Fixes a steering fin to the end of its axle, outside an underwater pod. A vehicle has four fins, so 80 are needed a year.

Datum: pod axis for distances outward, axle axis for distances forward and aft.
- Axle: 8 mm, ends 63 mm out, with a 3 mm cross hole at 55, square to the fin.
- A bush flange ends at 46.85 mm; the pod's surface is at 45.
- Fin: plastic plate 4 mm thick, centred on the axle. A notch round the axle reaches 11 mm fore and aft of its axis, up to 65 mm out.
- Fin bolts: three M4, 57 mm out; one 28 mm forward, two at 18 and 54 aft.
- Load: 50 N square to the fin, 94 mm out and up to 20 mm aft of the axle, in either direction.
- Always in seawater; the fin must be replaceable on deck.

The fin is notched round its axle, so the holder has to bridge the notch and support the plate on both sides. I mill it from 6061-T6 bar as one profile, 16 mm wide, and anodise it.

A hub of radius 7 goes over the axle. A 3 mm cross pin carries the torque: 50 N x 20 mm is 1 N m, or 125 N on each side of the axle. Pin and hub leave nothing to slip.

From the hub a bar 5 mm thick runs 36 mm forward and 62 aft. Its face lies 2 mm off the axle's centre, so a 4 mm fin stands exactly in line with the axle. Three plain 4.5 mm holes take through bolts, and a broken fin comes off without touching the pin.

The load twists the bar about its middle, 55 mm out, by 50 x (94 - 55) = 1,950 N mm. Even if one side took it all, that is about 18 MPa in the plain bar between hub and bolts. Fillets of 3.2 mm lead the bar into the hub.

The part in build123d (millimetres):

```python
"""Fin holder. It carries the fin on both sides of the axle, and bridges its notch.

z = 0 is its inner end, 47 mm from the pod's axis; Z points outward along the axle, and X forward.
"""

from build123d import *

CLEAR = {2: 2.4, 3: 3.4, 4: 4.5, 5: 5.5, 6: 6.6, 8: 9}
AXLE_D = 8
AXLE_PIN_AT = 55
CROSS_PIN = 3
HOLDER_AT, HOLDER, HOLDER_R, HOLDER_NOSE, HOLDER_TAIL = 47, 16, 7, 36, 62
FIN = 4
FIN_BOLTS = (28, -18, -54)
FIN_BOLT_AT = 57
UP = (Align.CENTER, Align.CENTER, Align.MIN)


def radial(r, angles, z=0):
    """Places on a cylinder, with Z pointing outward."""
    return [Rot(0, 0, a) * Pos(r, 0, z) * Rot(0, 90, 0) for a in angles]


def drilled(d, depth):
    with Locations((0, 0, -depth)):
        Cylinder(d / 2, depth + 0.3, align=UP, mode=Mode.SUBTRACT)


def holder_outline():
    with BuildSketch() as sketch:
        Circle(HOLDER_R)
        with Locations((-HOLDER_TAIL, -HOLDER_R)):
            Rectangle(HOLDER_TAIL + HOLDER_NOSE, HOLDER_R - FIN / 2, align=(Align.MIN, Align.MIN))
        fillet(sketch.vertices().filter_by(lambda v: abs(v.Y + FIN / 2) < 0.01 and abs(v.X) < HOLDER_R + 1), 3.2)
        fillet(sketch.vertices().group_by(Axis.X)[-1], 2)
    return sketch.sketch


with BuildPart() as part:
    extrude(holder_outline(), HOLDER)
    Cylinder(AXLE_D / 2, HOLDER, align=UP, mode=Mode.SUBTRACT)
    with Locations(radial(HOLDER_R, [270], AXLE_PIN_AT - HOLDER_AT)):
        drilled(CROSS_PIN, 2 * HOLDER_R)
    with Locations([Pos(x, 0) * radial(HOLDER_R, [270], FIN_BOLT_AT - HOLDER_AT)[0] for x in FIN_BOLTS]):
        drilled(CLEAR[4], HOLDER_R)

result = part.part
```
